Liquid leaves a drone's 30-litre spray tank through a neck near its bottom, and a removable cap there must close the neck, connect the hose and let the crew reach a strainer behind it. The neck has an outside thread of 36 mm with 2 mm pitch, 11 mm long, and a flat end face. Between face and cap lies a rubber seal, 2 mm thick when free and 1.6 mm when tight. The hose elbow has a G1/4 stud 7 mm long and seals under a 17 mm hexagon. Pressure is only that of half a metre of liquid, 0.05 bar, but it is agrochemical all day, and wet gloves must be able to undo the cap. About 2,000 are needed a year.

Chemicals and gloves matter more than pressure. Polypropylene resists most sprays, and moulding gives grip ribs and a connection boss in one piece.

The skirt is 18 mm high and covers the neck's whole thread. Eight ribs bring it to 43 mm across. The 2.5 mm top presses the seal on the neck's face.

A 2.5 mm wall is too thin for the elbow's 7 mm stud. A central boss therefore rises to 11 mm above the neck's face, which gives 9.4 mm of G1/4 thread. It is 19.2 mm across at its top, so at least 3 mm of plastic surrounds the thread and the elbow's hexagon has a flat to seal on.

Both threads are cut after moulding, in plain bores. At 2,000 a year that costs less than a mould with unscrewing cores. The skirt tapers by 1° so that it leaves the mould.

The model, in CadQuery:

```python
"""Outlet cap."""

import math
import cadquery as cq

CAP_T = 2.5
OUTLET_D, OUTLET_CAP_D, OUTLET_CAP_H = 36, 43, 18
OUTLET_PITCH, OUTLET_LENGTH = 2, 11
SEAL_T = 1.6


def tan(a):
    return math.tan(math.radians(a))


CAP_TOP, RELIEF_TOP = SEAL_T + CAP_T, 0.3


def core_bore(d, pitch):
    """The diameter that a cap is bored to before its thread is cut."""
    return round(d - 1.08 * pitch, 1)


def cap_shell(d, pitch, length, outside, height, ribs, crown):
    """A screw cap on a neck whose top lies at 0. crown: its middle, from the outer face round to the inner one."""
    r, foot = outside / 2 - 1, CAP_TOP - height
    core, major = core_bore(d, pitch) / 2, d / 2
    bore = [(core, SEAL_T), (core, RELIEF_TOP), (major, RELIEF_TOP), (major, -length)]
    body = (
        cq.Workplane("XZ")
        .polyline([(major + 0.7, foot), (r, foot), (r - height * tan(1), CAP_TOP), *crown, *bore, (major + 0.5, -length)])
        .close()
        .revolve(360, (0, 0, 0), (0, 1, 0))
        .edges(cq.selectors.RadiusNthSelector(-2))
        .fillet(3)
    )
    rib = (
        cq.Workplane("XY", origin=(r - 0.2, 0, foot))
        .placeSketch(cq.Sketch().rect(2.4, 4).vertices().fillet(0.8))
        .extrude(height - 5, taper=1)
    )
    for i in range(ribs):
        body = body.union(rib.rotate((0, 0, 0), (0, 0, 1), (i + 0.5) * 360 / ribs))
    return body


OUTLET_BOSS = 11
G14 = 13.16

result = cap_shell(
    OUTLET_D,
    OUTLET_PITCH,
    OUTLET_LENGTH,
    OUTLET_CAP_D,
    OUTLET_CAP_H,
    8,
    [(9.8, CAP_TOP), (9.6, OUTLET_BOSS), (G14 / 2, OUTLET_BOSS), (G14 / 2, SEAL_T)],
)
```
